The spray boom folds about an upright pin on the landing gear. Design the boom's inner end. Datum is the pin's axis, at mid-height of the gear's tongue, with x outward along the open boom.

- Tongue: 24 mm thick, reaching x = 45; its front face lies 13.5 mm ahead of the boom's axis.
- Pin: 8 mm, tight in your part, free in the tongue.
- The boom stops open, and at 118 degrees folded forward. A sprung 8 mm ball in the tongue's underside, 19 mm from the pin (at x = -16.5, 9.5 mm ahead of the open boom's axis), must hold it at 116.
- Boom: 22 mm aluminium tube, starting at x = 62.
- Lock: a sprung sleeve, bore 44.1 mm, comes to rest against you at x = 55 and slides 14 mm outward. Its spring has a 29.6 mm bore; its end collar, bore 28 mm, sits at x = 112 to 120.

The boom weighs about 1.4 kg, centred 0.45 m out, at up to 18.2 m/s². Wet with chemicals. 20,000 a year, left and right.

This is a fork with a barrel behind it. The shape is intricate but lightly loaded, so it is die-cast in A380: 1.4 x 0.45 x 18.2 = 11.5 N m gives about 7 MPa in the barrel beside the tube's end.

Two cheeks, about 8 mm thick, straddle the tongue with 1.2 mm of play in all at the rear, which the slot's draft narrows to 0.4 at the front wall. The slot is open at the rear and closed in front by a wall from x = 26 outward. That wall meets the tongue at both ends of the swing, so no separate stops are needed. A pocket in its outside leaves 3.2 mm of metal there instead of a lump.

Where the sleeve slides, the fork's outside is 43.6 mm round with flats above and below, and it ends in a shoulder at x = 55. The barrel beyond tapers from 29 mm, inside the spring, and ends at x = 120 under the collar. A slide cores the 58 mm seat in which the tube is bonded.

The pin's hole is reamed for a press fit. A 5.5 mm hole catches the ball. It goes through both cheeks, so the same casting, turned over, serves the other side.

The model, in CadQuery:

```python
"""Boom root. Die-cast fork; the wall on its front side stops the boom, open and folded."""

import cadquery as cq

PIN_PRESS = 0.04
BOOM_STOWED = 116
DETENT_AT = (-16.5, -9.5)
DETENT_SEAT = 5.5
BOOM_D = 22
BOOM_TUBE = (62, 474)
BOOM_TONGUE, BOOM_NOSE, BOOM_NOSE_D, BOOM_SHOULDER = 24, 45, 43.6, 55
BOOM_COLLAR_X = 112
BOOM_BARREL_D, BOOM_ROOT_END, BOOM_STOP = 29, BOOM_COLLAR_X + 8, 26


def boom_slots():
    """The room for the landing gear's tongue."""
    start = cq.Workplane("XZ", origin=(0, 25, 0))
    nose = start.center(BOOM_NOSE - 48, 0).rect(100, BOOM_TONGUE + 1.2).extrude(25 + 13.6, taper=0.6)
    stop = (
        cq.Workplane("XZ", origin=(0, 25, 0))
        .center(BOOM_STOP - 49.4, 0)
        .rect(100, BOOM_TONGUE + 1.4)
        .extrude(50, taper=0.6)
    )
    return nose.union(stop)


def boom_cheeks():
    """The fork before its slot is cut: a cylinder, trimmed round the pin."""
    r = BOOM_NOSE_D / 2
    plan = (
        cq.Workplane("XY")
        .polyline([(-15, -15), (2, -15), (32, -r - 0.5), (70, -r - 0.5), (70, r + 0.5), (32, r + 0.5), (2, 15), (-15, 15)])
        .close()
        .extrude(r + 1, both=True)
        .edges("|Z and <X")
        .fillet(14)
    )
    return cq.Workplane("YZ", origin=(-20, 0, 0)).circle(r).extrude(BOOM_SHOULDER + 20).intersect(plan)


machined = True

r = BOOM_NOSE_D / 2
sides = cq.Workplane("XZ").center(BOOM_SHOULDER - 50, 0).rect(100, 41.4).extrude(30, both=True, taper=0.6)
barrel = (
    cq.Workplane("YZ", origin=(BOOM_SHOULDER - 2, 0, 0))
    .circle(BOOM_BARREL_D / 2)
    .extrude(BOOM_ROOT_END - BOOM_SHOULDER + 2, taper=0.55)
)
pocket = (
    cq.Workplane("ZX", origin=(BOOM_NOSE - 1, -r - 1, 0))
    .placeSketch(cq.Sketch().rect(17, 17).vertices().fillet(2))
    .extrude(r + 1 - 16.8, taper=2)
)
tube_seat = (
    cq.Workplane("ZY", origin=(BOOM_ROOT_END, 0, 0))
    .circle((BOOM_D + 1.3) / 2)
    .extrude(BOOM_ROOT_END - BOOM_TUBE[0], taper=0.55)
)
core = (
    cq.Workplane("ZY", origin=(BOOM_TUBE[0] + 1, 0, 0))
    .circle(18 / 2)
    .extrude(BOOM_TUBE[0] + 1 - (BOOM_SHOULDER - 3), taper=1)
)

root = (
    boom_cheeks()
    .intersect(sides)
    .union(barrel)
    .cut(boom_slots())
    .cut(pocket)
    .cut(tube_seat)
    .cut(core)
)

if machined:
    pin_hole = cq.Workplane("XY").circle((8 - PIN_PRESS) / 2).extrude(24, both=True)
    detent_hole = (
        cq.Workplane("XY")
        .transformed(rotate=(0, 0, BOOM_STOWED))
        .center(*DETENT_AT)
        .circle(DETENT_SEAT / 2)
        .extrude(24, both=True)
    )
    root = root.cut(pin_hole).cut(detent_hole)

result = root
```
